One plate at each end of a tool carrier joins a robot's lift arm to a trailing sifter.

- Datum: the pivot axis at the lift arm; x forward, z up, in mm.
- The pivot is a shoulder screw; its M12 thread passes through the plate.
- Two M10 bolts hold the sifter, at (-28, 63) and (-28, 137).
- An 8 mm peg at (-22, 45) carries the sifter while it is bolted on: 210 N.
- The carrier's sheet ends on the plate's inner face: a vertical panel at x 3, from z 23 to 199, and a top panel at z 199, forward to x 84.
- Between the carrier's sheet and the moving lift arm there is 7.5 mm. Round the pivot, the flange of the arm's bush, 24 mm across, takes 1 mm of it.
- Load: the tilt actuator can pull the carrier forward with 6,000 N, 165 mm above the pivot; each plate takes half.
- Sand and salt spray. 24 a year.

Every interface lies in one plane, so the part is a flat plate. It is laser-cut from 6 mm mild steel, welded to the carrier and powder-coated with it. Six millimetres leave 1.5 mm beside the moving lift arm, and 0.5 mm beside its bush's flange.

A 20 mm radius surrounds the pivot hole, and the plate widens above it to take in the peg and both bolts. At the top, a strip 18 to 22 mm deep runs forward to support the end of the top panel.

Between the strip and the bolted part is the plate's neck, about 22 mm wide. If the full 3,000 N passed through it, the direct stress would be 3,000 / (22 × 6) = 23 MPa. Bending comes on top, and it is the larger part. The pull enters at the top panel, 25 mm above the middle of the neck: 3,000 × 25 / (6 × 22² / 6) = 155 MPa. Together that makes 178 MPa, against a yield of 235 MPa for mild steel, so the neck holds with a margin of 1.3. To keep the peaks low, the inner corners are rounded to 25 mm behind and 20 mm in front.

The peg's hole is 8.0 mm for a driven fit. The bolt holes are 11 mm, which leaves room to align the sifter.

The part in build123d (millimetres):

```python
"""Carrier end.

The sketch's x is forward and its y is up. The pivot axis lies at HITCH_AT, not at the origin.
"""

import math
from build123d import *

CLEAR = {3: 3.2, 4: 4.5, 5: 5.5, 6: 6.6, 8: 9, 10: 11, 12: 12.3}  # clearance holes


def polar(radius, degrees, centre=(0, 0)):
    return centre[0] + radius * math.cos(math.radians(degrees)), centre[1] + radius * math.sin(math.radians(degrees))


HITCH_AT = (-50, 213)
CARRIER_END_T = 6
CARRIER_BACK, CARRIER_FRONT, CARRIER_LOW, CARRIER_TOP = -47, 34, 236, 412
NECK_REAR_R, NECK_FRONT_R = 25, 20  # the neck of each end plate carries the tilt actuator's pull
HITCH_BOLTS = ((-78, 276), (-78, 350))
PEG = (8, 16)
PEG_AT = (-72, 258)


def outline(*corners, radius=0):
    """A polygon with rounded corners; a third number gives a corner a radius of its own."""
    face = Face(Wire.make_polygon([c[:2] for c in corners]))
    for corner in corners:
        if r := corner[2] if len(corner) > 2 else radius:
            face = face.fillet_2d(r, [face.vertices().sort_by_distance(corner[:2])[0]])
    return face if face.normal_at().Z > 0 else -face


def holes(d, *centres):
    """Round holes in the sketch at hand."""
    for x, y in centres:
        add(Face(Wire.make_circle(d / 2, Plane((x, y, 0)))), mode=Mode.SUBTRACT)


rear, front = HITCH_BOLTS[0][0] - 17, CARRIER_BACK + 14
with BuildPart() as end:
    with BuildSketch():
        add(outline((rear, CARRIER_LOW + 12, 8), polar(20, 180, HITCH_AT), polar(20, 0, HITCH_AT), (front, CARRIER_TOP - 22, NECK_FRONT_R), (CARRIER_FRONT, CARRIER_TOP - 18, 3),
                    (CARRIER_FRONT, CARRIER_TOP, 3), (CARRIER_BACK, CARRIER_TOP, 6), (CARRIER_BACK, 378, NECK_REAR_R), (rear, 378, 8)))
        with Locations(HITCH_AT):
            Circle(20)
        holes(CLEAR[12], HITCH_AT)
        holes(CLEAR[10], *HITCH_BOLTS)
        holes(PEG[0], PEG_AT)
    extrude(amount=CARRIER_END_T / 2, both=True)

result = end.part
```
